Front half of a wind-up frog bath toy that swims on its back. Millimetres: x toward the head from mid-belly, z up from the seam.
- Torso 45 wide, 14.7 high; head 62 wide, 17.5 high.
- Back shell: lip 0.6 wide, 0.8 high, 0.9 inside the outline. Four 2.3 screws at (37, ±19), (−6, ±17.1) reach z 5.6.
- Hip pins (−10, ±8), 3.4 across, end at z 9.2. Leg hubs end at z 7.5 and must stay down.
- Leg tongues, 3.6 thick on the seam, swing 33° (right) and 36° (left) and need end stops.
- Motor studs (3.3, 9.9), (14.7, −9.9), tops at z 1.8, must stay down.
- Flush white inserts 1.1 thick, with 2 mm pegs: belly oval 28.8 x 25, pegs (−5, 0), (9, 0); mouth (27, ±8); eyes (56.6, ±23.2).
- Foam float, 4.1 holes at the head screws.
- 136 N on the face; 300,000 a year.

One piece has to be skin, lid and hold-down at once, and at this volume that means moulded ABS. The wall is 1.5 mm. Under each insert's recess the inside steps in too, so 1.2 mm remains there.

Four 4.6 mm bosses with 1.85 mm pilots take the screws 5.6 mm deep, points included. The two in the head also grip the float, 0.5 mm tight. A 1 mm rib ties these two to each other and to the side walls against the press on the face.

Sockets over the hip pins end 0.3 mm above the leg hubs, and two 2.2 mm posts end 0.15 mm above the motor's studs, so nothing lifts and nothing is clamped. The hip openings rise 2.3 mm from the seam, 0.5 clear of the tongues, and their ends are the stops. A rebate inside the rim takes the lip with 0.1 mm of play. The domes' axes lie slightly past the seam, which gives the skin its draft.

The part in FreeCAD (millimetres):

```python
"""Belly shell."""

import FreeCAD as App
import Part
from FreeCAD import Vector
from math import asin, atan2, cos, degrees, hypot, radians, sin, sqrt, tan

WALL, DRAFT, CORE_DRAFT = 1.5, 1, 0.6
TORSO = ((-22.5, 0), (-19.6, 11.9), (-11.4, 20.2), (-1.9, 22.4), (7.6, 21.1), (18, 16.5), (26.1, 8.5), (28.4, 0))
HEAD = ((13.8, 0), (15.2, 10.4), (19.1, 20.2), (26.1, 27.9), (35.5, 30.8), (45.5, 27.7), (53.4, 19.9), (58, 10.4), (59.6, 0))
TORSO_H, HEAD_H = 14.7, 17.5
SKIN_LEAN = 0.03  # the domes' axes lie this share of their height past the seam, for draft
EYE_AT, EYE_R, EYE_H, EYE_EDGE = (54.6, 21.7), 11.2, 4.2, 2.8
ARM = ((5.8, 12.3, 0), (8.5, 38.5, 4.7), (22.4, 29.8, 1.4), (35.1, 29.8, 0), (35.1, 12.3, 0),
       (19.3, 12.3, 0), (19.3, 26.2, 1.7), (14.5, 27.7, 0.8), (14.5, 12.3, 0))  # x, y, corner radius
HAND = ((18.9, 13.3, 0), (18.9, 26.5, 3.8), (21.8, 30.2, 3.8), (34.1, 30.2, 0), (34.1, 13.3, 0))
ARM_H, HAND_H, ARM_EDGE = 3.4, 3.8, 2.3
LIP_H, SKIRT, LIP_PLAY = 0.8, 0.8, 0.1
NOSTRIL_AT, NOSTRIL_TURN, NOSTRIL_Z, NOSTRIL_RADII = (42.1, 4.4), 60, 16.9, (2.2, 1.4, 1.1)
NOSTRIL_SLOPE = (-5, 14)
GROOVE_W, GROOVE_DEPTH = 0.4, 0.3
FLANK_SPOTS = (((-1.5, 15.7), (-0.5, 14.5), (1.9, 14.4), (4.6, 14), (5.5, 15.3), (4.4, 18), (1.9, 19.1), (-0.6, 18)),
               ((-6.2, 17.8), (-4.2, 16), (-2.7, 17), (-2, 18.9), (-3.3, 19.7), (-5.2, 19.1)),
               ((-9.6, 13.6), (-8.3, 12.9), (-6.3, 14.3), (-7.2, 16.1), (-8.8, 15.4)))
INSERT_GAP = 0.4
INSERT_T, RECESS_WALL = 1.1, 1.2
PATCH_X, PATCH_RADII = 0.3, (14.4, 12.5)
SMILE = ((33.7, 0), (32.3, 9.5), (29.7, 19), (29.5, 23.7), (30.2, 27.5), (32.8, 32.2))
CHIN_X, MOUTH_Z = 10, 4
WHITE_R, WHITE_TURN, LID_R, LID_FROM_EYE = 7.6, 36.5, 43, 2.5
PEG_D, PEG_PLAY = 2, 0.1
PATCH_PEGS, MOUTH_PEGS, WHITE_PEG = ((-5, 0), (9, 0)), ((27, 8), (27, -8)), (2.5, 0)
HEAD_SCREWS, TORSO_SCREWS = ((37, 19), (37, -19)), ((-6, 17.1), (-6, -17.1))
BOSS_D, PILOT_D = 4.6, 1.85
BRACE_T, BRACE_Z = 1, 3.6  # the rib across the head in each shell
ARBOR_AT, CRANK_AT = (9, 0), (-2, 0)
PLAY = 0.2
END_PLAY = 0.15
LEAD_IN, LEAD_IN_ANGLE = 0.35, 30  # at the mouth of a bore
CASE_Z, FLOOR_T, PLATE_T, CHAMBER_H, GEAR_ROOM_H = -13, 1.2, 1.2, 4.4, 5.8
EAR_FROM_ARBOR = 11.4
EAR_TURNS = (120, -60)
STAKE_H = 1
REST_D = 2.2
CRANK_R = 3.2
HIP_AT = (-10, 8)
HIP_PIN_D = 3.6
HUB_Z = -2.4
HUB_H = 9.9
PAST_MID = 4  # the legs stand this far inward of mid-stroke
TONGUE_TURN, TONGUE_T, TONGUE = 141, 3.6, ((0, 2.9), (4.4, 2.9), (10, 4.6), (12.8, 4.8), (12.8, -5.2), (10, -5.2), (4.4, -2.9), (0, -2.9))  # thickness and inner end
HIP_GAP_H, STOP_ROOM, SHUT_OFF = 2.3, 0.02, 5  # the openings' height, and their ends
SOCKET_D = 5.6
HIP_PIN_TOP = 9.2


def polar(r, angle, about=(0, 0)):
    return about[0] + r * cos(radians(angle)), about[1] + r * sin(radians(angle))


def bearing(a, b):
    return degrees(atan2(b[1] - a[1], b[0] - a[0]))


def apart(a, b):
    return hypot(b[0] - a[0], b[1] - a[1])


def other_side(p):
    return p[0], -p[1]


def hip_pin_d(z):
    return HIP_PIN_D - 2 * (z - HUB_Z) * tan(radians(CORE_DRAFT))


def ray_to_circle(start, angle, centre, r):
    """How far a ray runs until it first meets a circle."""
    d, off = apart(start, centre), radians(angle - bearing(start, centre))
    return d * cos(off) - sqrt(r ** 2 - (d * sin(off)) ** 2)


CHAMBER_Z = CASE_Z + FLOOR_T
DECK_Z = CHAMBER_Z + CHAMBER_H
ROOF_Z = DECK_Z + PLATE_T + GEAR_ROOM_H
TOP_Z = ROOF_Z + PLATE_T
HUB_TOP = HUB_Z + HUB_H
EARS = tuple(polar(EAR_FROM_ARBOR, turn, ARBOR_AT) for turn in EAR_TURNS)
SCREWS = (*HEAD_SCREWS, *TORSO_SCREWS)
HIPS = LEFT_HIP, RIGHT_HIP = HIP_AT, other_side(HIP_AT)
CRANK_REACH = apart(RIGHT_HIP, CRANK_AT)
HALF_SWING = degrees(asin(CRANK_R / CRANK_REACH))
LINK_R, LINK_SLOT_TURN = HIP_AT[1], 90 - PAST_MID
LINK_PIN_AT, *LINK_PIN_ENDS = (polar(ray_to_circle(RIGHT_HIP, turn, LEFT_HIP, LINK_R), turn, RIGHT_HIP)
                               for turn in (LINK_SLOT_TURN, 90 + HALF_SWING, 90 - HALF_SWING))
RIGHT_RANGE = [-HALF_SWING - PAST_MID, HALF_SWING - PAST_MID]  # spread, closed
LEFT_RANGE = [bearing(LEFT_HIP, end) - bearing(LEFT_HIP, LINK_PIN_AT) for end in LINK_PIN_ENDS]
LEAD_IN_W = LEAD_IN * tan(radians(LEAD_IN_ANGLE))
FAR = 30  # past any skin
ORIGIN, X, Y, Z = Vector(0, 0, 0), Vector(1, 0, 0), Vector(0, 1, 0), Vector(0, 0, 1)


def peg(d, z0, z1, at=(0, 0), draft=0):
    """A round pin or hole, d across at z0, that widens toward z1 by its draft."""
    foot, grow = Vector(*at, z0), (z1 - z0) * tan(radians(draft))
    return Part.makeCone(d / 2, d / 2 + grow, z1 - z0, foot) if draft else Part.makeCylinder(d / 2, z1 - z0, foot)


def polygon(points):
    return Part.makePolygon([*points, points[0]])


def bore(d, z0, z1, at=(0, 0)):
    """A hole from z0 to z1, with a lead-in at z0."""
    length = z1 - z0
    profile = polygon([Vector(0, 0, 0), Vector(d / 2 + LEAD_IN_W, 0, 0), Vector(d / 2, 0, LEAD_IN),
                       Vector(d / 2, 0, length), Vector(0, 0, length)])
    return Part.Face(profile).revolve(ORIGIN, Z, 360).translated(Vector(*at, z0))


def prism(face, z0, z1):
    """A face drawn from z0 to z1."""
    return face.translated(Vector(0, 0, z0)).extrude(Vector(0, 0, z1 - z0))


def ellipsoid(radii):
    stretch = App.Matrix()
    stretch.scale(*radii)
    return Part.makeSphere(1).rotated(ORIGIN, Y, -90).transformGeometry(stretch)


def spot_ring(points):
    """The outline groove of one spot, up through the skin."""
    points = [Vector(*p, 0) for p in points]
    middle = sum(points, Vector(0, 0, 0)) * (1 / len(points))
    outer, inner = Part.BSplineCurve(), Part.BSplineCurve()
    for curve, grow in ((outer, GROOVE_W / 2), (inner, -GROOVE_W / 2)):
        curve.interpolate(Points=[p + (p - middle).normalize() * grow for p in points], PeriodicFlag=True)
    outer, inner = (prism(Part.Face(Part.Wire(curve.toShape())), 0, FAR) for curve in (outer, inner))
    return outer.cut(inner)


def both_sides(shape):
    return [shape, shape.mirror(ORIGIN, Y)]


def egg_curve(plan, inset):
    """The left half of the torso's or head's outline, drawn in by inset.

    Its end tangents have length 1. interpolate() picks their length itself,
    so the poles are blended from curves with one end tangent turned round."""
    x0, x1 = sorted((plan[0][0], plan[-1][0]))
    half = max(y for _, y in plan)
    points = [Vector(x + inset * (x0 + x1 - 2 * x) / (x1 - x0), y * (1 - inset / half), 0) for x, y in plan]
    curve, start_turned, end_turned = Part.BSplineCurve(), Part.BSplineCurve(), Part.BSplineCurve()
    for spline, start, end in ((curve, 1, -1), (start_turned, -1, -1), (end_turned, 1, 1)):
        spline.interpolate(Points=points, InitialTangent=Vector(0, start, 0), FinalTangent=Vector(0, end, 0))
    poles, knots = curve.getPoles(), curve.getKnots()
    at_start = (1 - (knots[1] - knots[0]) / 3 / (poles[1] - poles[0]).Length) / 2
    at_end = (1 - (knots[-1] - knots[-2]) / 3 / (poles[-1] - poles[-2]).Length) / 2
    for i, (p, s, e) in enumerate(zip(poles, start_turned.getPoles(), end_turned.getPoles()), 1):
        curve.setPole(i, p + (s - p) * at_start + (e - p) * at_end)
    return curve


def whole_egg(plan, inset):
    """Both halves of the outline in one curve, smooth through the plan's first point."""
    half = egg_curve(plan, inset)
    poles, mults, knots = list(half.getPoles()), list(half.getMultiplicities()), list(half.getKnots())
    whole = Part.BSplineCurve()
    whole.buildFromPolesMultsKnots([Vector(p.x, -p.y, 0) for p in poles[:0:-1]] + poles[1:],
                                   mults[:0:-1] + [2] + mults[1:],
                                   [-k for k in knots[:0:-1]] + knots, False, 3)
    return Part.Face(Part.Wire(whole.toShape()))


def dome(plan, height, inset=0, sunk=None):
    """Half an egg over the plan, inset under the skin, its axis sunk past the seam."""
    sunk = sunk or SKIN_LEAN * height
    curve = egg_curve(plan, inset)
    egg = Part.Face(Part.Wire([curve.toShape(), Part.makeLine(curve.EndPoint, curve.StartPoint)]))
    stretch = App.Matrix()
    stretch.scale(1, 1, (height - inset + sunk) / (max(y for _, y in plan) - inset))
    return egg.revolve(ORIGIN, X, 180).transformGeometry(stretch).translated(Vector(0, 0, -sunk))


def eye_outline(inset, side=1):
    """The left eye's outline, or with side -1 the right one's."""
    circle = Part.Face(Part.Wire(Part.makeCircle(EYE_R - inset)))
    return circle.rotated(ORIGIN, Z, side * (WHITE_TURN + 180)).translated(Vector(EYE_AT[0], side * EYE_AT[1], 0))


def drawn_in(points, inset):
    """The corners of a counterclockwise polygon, drawn in by inset."""
    corners = []
    for before, p, after in zip(points[-1:] + points[:-1], points, points[1:] + points[:1]):
        a, b = (p - before).normalize(), (after - p).normalize()
        corners.append(p + Vector(-a.y - b.y, a.x + b.x, 0) * (inset / (1 + a.dot(b))))
    return corners


def arm_outline(inset, corners=ARM):
    corners = corners[::-1]
    points = drawn_in([Vector(x, y, 0) for x, y, _ in corners], inset)
    arcs, ends = [], []
    for before, p, after, (_, _, r) in zip(points[-1:] + points[:-1], points, points[1:] + points[:1], corners):
        if not r:
            arcs.append(None)
            ends.append((p, p))
            continue
        a, b = (before - p).normalize(), (after - p).normalize()
        r += -inset if b.cross(a).z > 0 else inset  # outer corners tighten, inner ones widen
        half = a.getAngle(b) / 2
        start, end = p + a * (r / tan(half)), p + b * (r / tan(half))
        middle = p + (a + b).normalize() * (r / sin(half) - r)
        arcs.append(Part.Arc(start, middle, end).toShape())
        ends.append((start, end))
    edges = []
    for arc, (_, end), (start, _) in zip(arcs, ends, ends[1:] + ends[:1]):
        if arc:
            edges.append(arc)
        edges.append(Part.makeLine(end, start))
    return Part.Face(Part.Wire(edges))


def pad(outline, height, edge):
    """An eye or an arm: flat on top, with a rounded edge."""
    body = prism(outline, -LIP_H - LIP_PLAY, height)
    return body.makeFillet(edge, [e for e in body.Edges if e.BoundBox.ZMin > height - 0.01])


def seam_outlines(inset):
    return [whole_egg(TORSO, inset), whole_egg(HEAD[::-1], inset),
            eye_outline(inset), eye_outline(inset, -1), *both_sides(arm_outline(inset))]


def skin(torso, head):
    """One side of the body, solid, from the seam up."""
    body = torso.multiFuse([head,
                            *both_sides(pad(eye_outline(0), EYE_H, EYE_EDGE)),
                            *both_sides(pad(arm_outline(0), ARM_H, ARM_EDGE)),
                            *both_sides(pad(arm_outline(0, HAND), HAND_H, ARM_EDGE))])
    below = Part.makeBox(6 * FAR, 6 * FAR, FAR, Vector(-3 * FAR, -3 * FAR, -FAR))
    return body.cut(below).removeSplitter()


def hollow(torso, head, eye_ceiling):
    """The room inside one side of the body; it reaches past the lip."""
    return torso.multiFuse([head,
                            *both_sides(pad(eye_outline(WALL), eye_ceiling, EYE_EDGE - WALL)),
                            *both_sides(pad(arm_outline(WALL), ARM_H - WALL, ARM_EDGE - WALL))])


def lining(plan, height, inset=WALL):
    return dome(plan, height, inset, LIP_H + LIP_PLAY)


def hip_gap(swing):
    """The belly's half of the opening that a left leg swings in. Its ends are the hip's stops: the tongue's edges meet them."""
    inner, outer = ([*edge, (FAR, edge[-1][1])] for edge in (TONGUE[1:4], TONGUE[6:3:-1]))
    spread, closed = (TONGUE_TURN + turn for turn in swing)
    start = -LIP_H - PLAY
    fan = [Vector(*polar(hypot(*p), turn + bearing((0, 0), p), HIP_AT), 0)
           for turn, edge in ((spread, outer), (closed, inner[::-1])) for p in edge]
    grow = STOP_ROOM + (TONGUE_T / 2 - start) * tan(radians(SHUT_OFF))
    narrowing = (HIP_GAP_H - start) * tan(radians(SHUT_OFF))
    low = polygon(drawn_in(fan, -grow)).translated(Vector(0, 0, start))
    high = polygon(drawn_in(fan, narrowing - grow)).translated(Vector(0, 0, HIP_GAP_H))
    return Part.makeLoft([low, high], True, True)


def hip_gaps():
    return [hip_gap(LEFT_RANGE), hip_gap(RIGHT_RANGE).mirror(ORIGIN, Y)]


def patch_outline(grow=0, joints=(0, 360)):
    """The patch's ellipse, in arcs that meet at the joints."""
    ellipse = Part.Ellipse(Vector(PATCH_X, 0, 0), PATCH_RADII[0] + grow, PATCH_RADII[1] + grow)
    return Part.Face(Part.Wire([ellipse.toShape(radians(a), radians(b)) for a, b in zip(joints, joints[1:])]))


def mouth_outline(grow=0):
    smile = [Vector(x + grow, y, 0) for x, y in (*map(other_side, SMILE[:0:-1]), *SMILE)]
    curve = Part.BSplineCurve()
    curve.interpolate(Points=smile)
    chin = Part.makePolygon([smile[-1], Vector(CHIN_X, smile[-1].y, 0), Vector(CHIN_X, smile[0].y, 0), smile[0]])
    return Part.Face(Part.Wire([curve.toShape(), *chin.Edges]))


def white_recess(grow=0):
    """The recess for the white of an eye, up from its floor."""
    z = EYE_H - INSERT_T
    white = peg(2 * (WHITE_R + grow), z, FAR).cut(peg(2 * (LID_R - grow), z, FAR, (LID_FROM_EYE + LID_R, 0)))
    return white.rotated(ORIGIN, Z, 180)


EYE_PLACES = (App.Placement(Vector(*EYE_AT, 0), App.Rotation(Z, WHITE_TURN)),
              App.Placement(Vector(*other_side(EYE_AT), 0), App.Rotation(Z, -WHITE_TURN)))
WHITE_PEGS = tuple(tuple(place.multVec(Vector(*WHITE_PEG, 0)))[:2] for place in EYE_PLACES)


def nostrils(grow=0):
    shapes = []
    for side in (1, -1):
        turn = (App.Rotation(X, side * NOSTRIL_SLOPE[0]) * App.Rotation(Y, NOSTRIL_SLOPE[1])
                * App.Rotation(Z, side * NOSTRIL_TURN))
        place = App.Placement(Vector(NOSTRIL_AT[0], side * NOSTRIL_AT[1], NOSTRIL_Z), turn)
        shapes.append(ellipsoid([r + grow for r in NOSTRIL_RADII]).transformed(place.toMatrix()))
    return shapes


def sunk_in(body, outline, floor, z=0):
    """A dome with a recess of that outline, down to the smaller dome floor."""
    return body.cut(prism(outline, z, FAR).cut(floor))


def belly_skin():
    torso = sunk_in(dome(TORSO, TORSO_H), patch_outline(INSERT_GAP), dome(TORSO, TORSO_H, INSERT_T))
    groove_floor = dome(TORSO, TORSO_H, GROOVE_DEPTH)
    torso = torso.cut([ring.cut(groove_floor) for spot in FLANK_SPOTS for ring in both_sides(spot_ring(spot))])
    head = sunk_in(dome(HEAD, HEAD_H), mouth_outline(INSERT_GAP), dome(HEAD, HEAD_H, INSERT_T), MOUTH_Z)
    body = skin(torso, head)
    body = body.cut([white_recess(INSERT_GAP).transformed(place.toMatrix()) for place in EYE_PLACES])
    return body.cut(nostrils())


def brace():
    """A rib across the head: it ties the two screws' bosses to each other and to the wall, against a crushing foot."""
    x, y = HEAD_SCREWS[0]
    end_z = LIP_H + LIP_PLAY
    low, high = BRACE_T / 2, BRACE_T / 2 + FAR * tan(radians(CORE_DRAFT))
    ribs = []
    for start, length, z in ((-y, 2 * y, BRACE_Z), (y, FAR, end_z), (-y - FAR, FAR, end_z)):  # start, length, lower edge
        profile = polygon([Vector(x - low, start, z), Vector(x + low, start, z),
                           Vector(x + high, start, z + FAR), Vector(x - high, start, z + FAR)])
        ribs.append(Part.Face(profile).extrude(Vector(0, length, 0)))
    return ribs


def belly_room():
    """The inside of the belly shell: the wall steps in under each recess, and the bosses stand in it."""
    under = INSERT_T + RECESS_WALL
    patch = patch_outline(INSERT_GAP + RECESS_WALL, (-138, 138, 222))  # the joints lie in the hip sockets
    torso = sunk_in(lining(TORSO, TORSO_H), patch, dome(TORSO, TORSO_H, under))
    head = sunk_in(lining(HEAD, HEAD_H), mouth_outline(INSERT_GAP + RECESS_WALL), dome(HEAD, HEAD_H, under), MOUTH_Z - RECESS_WALL)
    room = hollow(torso, head, EYE_H - under)
    room = room.multiFuse([prism(outline, -LIP_H, LIP_H + LIP_PLAY) for outline in seam_outlines(SKIRT)]).removeSplitter()  # rebate for the lip
    room = room.cut(nostrils(RECESS_WALL))
    cores = [peg(BOSS_D - WALL, 0, 2 * FAR, at) for at in HEAD_SCREWS]
    room = room.cut([rib.cut(cores) for rib in brace()])
    room = room.cut([peg(BOSS_D, 0, FAR, at, CORE_DRAFT).cut(peg(PILOT_D, 0, FAR, at, -CORE_DRAFT)) for at in SCREWS])  # bosses, cored to the wall
    socket_z = HUB_TOP + 2 * END_PLAY  # sockets over the hip pins
    room = room.cut([peg(SOCKET_D, socket_z, FAR, at, DRAFT) for at in HIPS])
    room = room.multiFuse([bore(hip_pin_d(socket_z) + PLAY, socket_z, HIP_PIN_TOP + 2 * END_PLAY, at) for at in HIPS])
    return room.cut([peg(REST_D, TOP_Z + STAKE_H + END_PLAY, FAR, at, CORE_DRAFT) for at in EARS])  # posts that keep the motor down


shell = belly_skin().cut(belly_room())
shell = shell.cut(hip_gaps())
shell = shell.cut([peg(PEG_D + PEG_PLAY, 0, FAR, at) for at in (*PATCH_PEGS, *MOUTH_PEGS, *WHITE_PEGS)])

result = shell.removeSplitter()
Part.show(result)
```
